Design the outboard half of a gear case that is also the swinging arm of a robot's right wheel; 100,000 a year. From the axle at the joint face, x runs rearward, y up and z outboard, which makes a left-handed frame. A flanged bush, 7 mm across, needs a seat from z = 7 to 11. Gears 32, 31 and 31 mm across turn at (0, 0), (18.5, 5.3) and (36.4, 0.5), and end at z = 5.8, 6.8 and 2.5. The last two run on 2 mm pins that are fixed in the other half and reach z = 8. The motor pinion at (42.6, 17.4) reaches z = 0.7.

The arm swings on a 3 mm pin at (52, −11.5), which is fixed in the other half and turns in two supports; the outboard one starts at z = 9.8. The mating half has 4.25 mm spigots, 1 mm high, with screw pilots at (−19.5, 7), (4.9, 20) and (56.3, 4). Below the axle the case passes a slot that allows z = 9. The wheel, at z = 25.5, carries up to 13 N. Grease and floor dust are present.

With the wheel overhung, the outer bush sees 13 × (25.5 + 9)/18 = 25 N. It sits in a 10.4 mm boss that continues to z = 11, so the bush is held over about 3 mm beyond its lead-in while the case below the axle stays 8.5 mm deep and clears the slot.

ABS moulding suits the lobed shape. The case is parted at the joint face, and the walls are 1.5 mm with 1° draft. Each lobe leaves room round its gear.

The gear pins are fixed in the other half, so their holes here are 2.15 mm and the case closes without force. The gear at (36.4, 0.5) ends at z = 2.5; a 5 mm spacer reaches down to z = 2.7 and leaves it 0.2 mm of play. At the pivot a boss stands out to z = 9.6, which limits the arm's sideways play against its support.

Sockets of 4.35 mm take the spigots and line up the halves. Screw heads sit in 2 mm deep recesses.

CAD program (build123d, mm):

```python
"""Right outer case. It is drawn with z outboard, as in the brief, and then mirrored: the finished case runs from the joint face at z = 0 to z = -11."""

import math
from build123d import *

WALL, THIN, DRAFT, RIB_DRAFT, PIN_DRAFT = 2.0, 1.5, 1.0, 0.75, 0.6
PRESS = 0.08
PIN_PRESS = 0.02
SLIP = 0.15  # on the diameter, where a pin that is pressed into one case half enters the other
SMALL_PILOT = 1.8
SMALL_CLEAR = 2.4
LEAD_IN = 0.3
SIDES = (1, -1)  # the two signs, for a pair of screws
WHEEL_MOTOR = dict(d=24.4, length=30.8, pilot=6.4, shaft=2, out=8, screw=3, holes=17, seat=2)
MODULE = 0.6
Z_PINION = 12
Z_CLUSTER = 50
Z_WHEEL_PINION = 10
Z_AXLE = 52
CASE_HALF = 8.5
CASE_ROOM, GEAR_ROOM = CASE_HALF - THIN, 2.6
GEAR_PIN, GEAR_PIN_Z = 2, (-12, 8)
FIRST_Z = -6
SECOND_Z = -1.7
CLUSTER_LENGTH = 8.5
BUSH_D = 7
BUSH_END = 11
AXLE_Y = 15
CASE_X = 88.5
ARM_ANGLES = (16, -15, 70)
ARM_PIVOT, ARM_PEG, ARM_EARS = (52, -11.5), (21, 19.5), [(-19.5, 7), (4.9, 20), (56.3, 4)]  # from the axle
PIVOT_PIN = 3
COLLAR_T = 1.1
ARM_SPRING = dict(wire=0.6, outer=6.5, active_coils=25, free_length=26.2)
SPRING_X, SPRING_Y, PEG_D = 75.5, -12.6, 4.6
PEG_END = SPRING_X - CASE_X - ARM_SPRING["outer"] / 2 - 0.2


def polar(r, angle, about=(0, 0)):
    return about[0] + r * math.cos(math.radians(angle)), about[1] + r * math.sin(math.radians(angle))


def circles(places, d):
    """One circle at each place; they stay apart even where they overlap."""
    with BuildSketch() as sketch:
        Circle(d / 2)
    return [Pos(*place) * sketch.face() for place in places]


def circle(d, x=0, y=0):
    return circles([(x, y)], d)[0]


def pad(sketches, z0, z1, draft=0, mode=Mode.ADD):
    """Extrudes sketches that lie at z0 to z1, narrowing by the draft."""
    neutral, solids = Plane((0, 0, z0), z_dir=(0, 0, z1 - z0)), []
    for sketch in sketches if isinstance(sketches, list) else [sketches]:
        solid = extrude(Pos(0, 0, z0) * sketch, abs(z1 - z0), dir=neutral.z_dir, mode=Mode.PRIVATE).solid()
        solids.append(solid.draft([side for side in solid.faces() if abs(side.normal_at().Z) < 0.5], neutral, draft) if draft else solid)
    add(solids, mode=mode)


def pocket(sketches, z0, z1, draft=0):
    pad(sketches, z0, z1, draft, Mode.SUBTRACT)


def train(angles, output, pinion):
    """Places and tooth phases of output gear, second cluster, first cluster and motor pinion."""
    places, phases = [(0, 0)], [0]
    for angle, (wheel, driver) in zip(angles, [(output, Z_PINION), (Z_CLUSTER, Z_PINION), (Z_CLUSTER, pinion)]):
        places.append(polar(MODULE * (wheel + driver) / 2, angle, places[-1]))
        phases.append(angle + 180 + 180 / driver - (phases[-1] - angle) * wheel / driver)
    return places, phases


def motor_screws(motor, at=(0, 0), turn=0):
    return [polar(s * motor["holes"] / 2, turn, at) for s in SIDES]


ARM_AXES, ARM_PHASES = train(ARM_ANGLES, Z_AXLE, Z_WHEEL_PINION)
CLUSTER_LOBE, EAR_D = MODULE * Z_CLUSTER / 2 + GEAR_ROOM, 7
ARM_SPRING["fitted_length"] = round(AXLE_Y + ARM_PEG[0] + PEG_D / 2 - SPRING_Y, 2)  # of the arm's spring, which hooks onto the other half


def case_half(axes, output_teeth, motor, way, motor_side, turn):
    """Half a lobed gear case, from the seam at z = 0 toward `way`, with its bush seat and pin bosses."""
    radii = [MODULE * output_teeth / 2 + GEAR_ROOM, CLUSTER_LOBE, CLUSTER_LOBE, motor["holes"] / 2 + motor["screw"] + WALL]
    pad([circle(2 * r, *at) for r, at in zip(radii, axes)], 0, way * CASE_HALF, DRAFT)
    pocket([circle(2 * (r - THIN), *at) for r, at in zip(radii, axes)], 0, way * CASE_ROOM, DRAFT)
    pad(circle(BUSH_D + 3.4), way * CASE_HALF, way * BUSH_END, DRAFT)
    pin_end = -GEAR_PIN_Z[0] if motor_side else GEAR_PIN_Z[1] + 0.1
    pad(circles(axes[1:3], 5), way * CASE_HALF, way * (pin_end + 1.4), DRAFT)
    spacers = [(axes[1], -SECOND_Z), (axes[2], -FIRST_Z)] if motor_side else [(axes[2], FIRST_Z + CLUSTER_LENGTH)]
    for spacer, reach in spacers:
        pad(circle(5, *spacer), way * CASE_ROOM, way * (reach + 0.2), DRAFT)
    pocket(circle(BUSH_D - PRESS), 0, way * BUSH_END)
    pocket(circle(BUSH_D + 0.6), way * CASE_ROOM, way * (CASE_ROOM + 1.2), 17)
    pocket(circles(axes[1:3], GEAR_PIN + (-PIN_PRESS if motor_side else SLIP)), 0, way * pin_end)
    if motor_side:
        pocket(circles(axes[1:3], GEAR_PIN + 0.25), 0, way * (pin_end - 2.9), PIN_DRAFT)
        if motor["seat"] > THIN:
            pad(circles(motor_screws(motor, axes[3], turn), 5.8), way * CASE_ROOM, way * (CASE_HALF - motor["seat"]))
        pocket([circle(motor["pilot"] + 0.1, *axes[3]), *circles(motor_screws(motor, axes[3], turn), motor["screw"] + 0.3)], 0, way * CASE_HALF)


def arm_half(way):
    motor_side = way < 0
    with BuildPart() as half:
        pad(circles([*ARM_EARS, ARM_PIVOT], EAR_D), 0, way * CASE_HALF, DRAFT)
        case_half(ARM_AXES, Z_AXLE, WHEEL_MOTOR, way, motor_side, ARM_ANGLES[2] + 90)
        if not motor_side:
            pad(circle(EAR_D - 1, *ARM_PIVOT), CASE_HALF, CASE_HALF + COLLAR_T, 2)
        pocket(circle(PIVOT_PIN + (-PIN_PRESS if motor_side else SLIP), *ARM_PIVOT), 0, way * BUSH_END)
        pocket(circle(PIVOT_PIN + 0.5, *ARM_PIVOT), 0, way * (CASE_HALF - 3), DRAFT)
        if motor_side:
            pocket(circle(PIVOT_PIN + 2 * LEAD_IN, *ARM_PIVOT), -CASE_HALF, 0.6 - CASE_HALF, 30)
            pad(circles(ARM_EARS, 4.25), 0, 1, 2)
            pad(circle(PEG_D + 0.1, *ARM_PEG), -CASE_HALF, PEG_END, RIB_DRAFT)
            pocket(circles(ARM_EARS, SMALL_PILOT), 1, -CASE_HALF, PIN_DRAFT)
            pocket(circle(SMALL_PILOT, *ARM_PEG), PEG_END, -CASE_HALF, PIN_DRAFT)
        else:
            pocket(circles(ARM_EARS, 4.35), 0, 1.2, 2)
            pocket(circles(ARM_EARS, SMALL_CLEAR + 0.2), 0, CASE_HALF, PIN_DRAFT)
            pocket(circles(ARM_EARS, 4.6), CASE_HALF, CASE_HALF - WALL, DRAFT)
    return half.part


shape = arm_half(1)

with BuildPart() as part:
    add(mirror(shape, Plane.XY, mode=Mode.PRIVATE))

result = part.part
```
